We need the swinging arm that holds one gearmotor and wheel of a sprung robot. Datum: the pivot axis, y outward, z up.

- Pivot: two flanged ball bearings, 8 mm outside and 3 mm wide, flange 9.2 x 0.6 mm. They sit between fixed faces 34.2 mm apart, with the flanges outward.
- Gearmotor: axis along y at z = -12, front face at y = 57.5. The gearbox is 25 mm in diameter and the motor runs 57 mm inward. The face has a 7 mm boss and two M3 holes, 17 mm apart.
- Shock: lower eye at y = 51.5, z = 9, 8.5 mm wide, on an M2.5 screw along the pivot's direction. It pushes outward and down with up to 28 N.
- Tyre: its inner face is at y = 62.7.

The wheel carries 13 N at y = 78.5. The arm swings 18 degrees in all, in dust and grit. Make it for 30,000 a year.

One folded piece can hold pivot, motor and shock, and 30,000 a year pays for the progressive die. It is 2 mm 5052 aluminium, painted except in the bearing seats.

A front plate takes the motor's face, and two cheeks run back from it to the pivot. They are 33 mm apart outside and 29 mm inside, which leaves 2 mm on each side of the gearbox. The plate's outside lies at y = 59.5, so the tyre clears it by 3.2 mm. A round chin below the cheeks backs the whole gearbox face.

Both bearing seats are reamed to 7.99 mm in one setting after bending, so that they line up. The flanges, not the press fit, keep the bearings in.

Two ears for the shock are folded from the plate's top, 9 mm apart inside. They stand on a neck only 5 mm wide. The shock's line passes about 2 mm from it at full load, so 28 N bends it with some 60 N mm, or 18 MPa.

The part in build123d (millimetres):

```python
"""Motor bracket."""

import math
from build123d import *

T = 2  # sheet
BEND_R = 2  # inside every bend
CORNER = T + BEND_R  # outside every bend
M3_CLEAR = 3.2
M25_CLEAR = 2.7
MOUTH = 0.3  # lead-in of the bearing seats
BEARING_D = 8
SEAT_D = BEARING_D - 0.01  # reamed N7; the flange, not the press, keeps each bearing in
POD_W, POD_L, POD_EYE_R, AXLE_DROP = 33, 59.5, 9, 12
POD_TOP, POD_BOTTOM, POD_STRAIGHT = 0, -20, 44  # the cheeks run level from POD_STRAIGHT outward
POD_TOP_MID, POD_BOTTOM_MID, POD_EYE_ANGLES = (22, 2.4), (18, -16.5), (66, 228)
POD_CHIN_R, POD_SHOULDER = 13, 9
CLEVIS_W, CLEVIS_R, LOWER_EYE = 13, 4, (51.5, 9)  # ears for the shock
MOTOR_HOLES = 17
MOTOR_BOSS_D = 7


def polar(r, degrees):
    return Vector(r, 0).rotate(Axis.Z, degrees)


def channel(width, depth):
    """Section of a bent U: the web's outside lies on the x axis, the legs rise along y."""
    with BuildSketch() as section:
        RectangleRounded(width, 4 * depth, CORNER, align=(Align.CENTER, Align.MIN))
        with Locations((0, T)):
            RectangleRounded(width - 2 * T, 3 * depth, BEND_R, align=(Align.CENTER, Align.MIN), mode=Mode.SUBTRACT)
        Rectangle(width, depth, align=(Align.CENTER, Align.MIN), mode=Mode.INTERSECT)
    return section.sketch


def holes(points, diameter=M3_CLEAR):
    with BuildSketch() as pattern:
        with Locations(*points):
            Circle(diameter / 2)
    return pattern.sketch


def seat_mouths(bracket, axis):
    """The outer edges of a bracket's two bearing seats."""
    rims = bracket.edges().filter_by(GeomType.CIRCLE).filter_by(lambda e: math.isclose(e.radius, SEAT_D / 2)).group_by(axis)
    return rims[0] + rims[-1]


face = Plane((0, POD_L, 0), (1, 0, 0), (0, -1, 0))
down = Plane((0, POD_L, 0), (1, 0, 0), (0, 0, -1))
top, bottom = (polar(POD_EYE_R, a) for a in POD_EYE_ANGLES)
ear_z, neck = LOWER_EYE[1] - CLEVIS_R, CLEVIS_W / 2 - CORNER
with BuildPart() as bracket:
    extrude(down * channel(POD_W, POD_L + POD_EYE_R), amount=POD_L, both=True)
    extrude(down.offset(-LOWER_EYE[1]) * channel(CLEVIS_W, POD_L - LOWER_EYE[0] + CLEVIS_R), amount=CLEVIS_R, both=True)
    with BuildSketch(Plane.YZ):  # the curved cheeks; the ears above them are added afterwards
        with BuildLine():
            ThreePointArc(top, (-POD_EYE_R, 0), bottom)
            ThreePointArc(bottom, POD_BOTTOM_MID, (POD_STRAIGHT, POD_BOTTOM))
            Polyline((POD_STRAIGHT, POD_BOTTOM), (POD_L, POD_BOTTOM), (POD_L, POD_TOP), (POD_STRAIGHT, POD_TOP))
            ThreePointArc((POD_STRAIGHT, POD_TOP), POD_TOP_MID, top)
        make_face()
        Circle(SEAT_D / 2, mode=Mode.SUBTRACT)
    extrude(amount=POD_W, both=True, mode=Mode.INTERSECT)
    extrude(down.offset(-LOWER_EYE[1]) * channel(CLEVIS_W, POD_L - LOWER_EYE[0]), amount=CLEVIS_R, both=True)
    with BuildSketch(*[Plane.YZ.offset(x) for x in (-CLEVIS_W / 2, CLEVIS_W / 2 - T)]):
        with Locations(LOWER_EYE):
            Circle(CLEVIS_R)
    extrude(amount=T)
    extrude(Plane.YZ * holes([LOWER_EYE], M25_CLEAR), amount=CLEVIS_W, both=True, mode=Mode.SUBTRACT)
    with BuildSketch(face):  # the motor plate's chin, and its neck up to the ears
        with Locations((0, -AXLE_DROP)):
            Circle(POD_CHIN_R)
        Rectangle(POD_W, 2 * -POD_BOTTOM, mode=Mode.SUBTRACT)
        Polygon((-POD_SHOULDER, POD_TOP), (POD_SHOULDER, POD_TOP), (neck, ear_z - T), (neck, ear_z), (-neck, ear_z), (-neck, ear_z - T), align=None)
    extrude(amount=T)
    with BuildSketch(face):  # 25GA gearmotor: two M3, 17 apart, round a 7 mm boss
        add(holes([(0, -AXLE_DROP)], MOTOR_BOSS_D + 0.2))
        add(holes([(0, -AXLE_DROP + s * MOTOR_HOLES / 2) for s in (-1, 1)]))
    extrude(amount=T, mode=Mode.SUBTRACT)
    chamfer(seat_mouths(bracket, Axis.X), MOUTH)

result = bracket.part
```
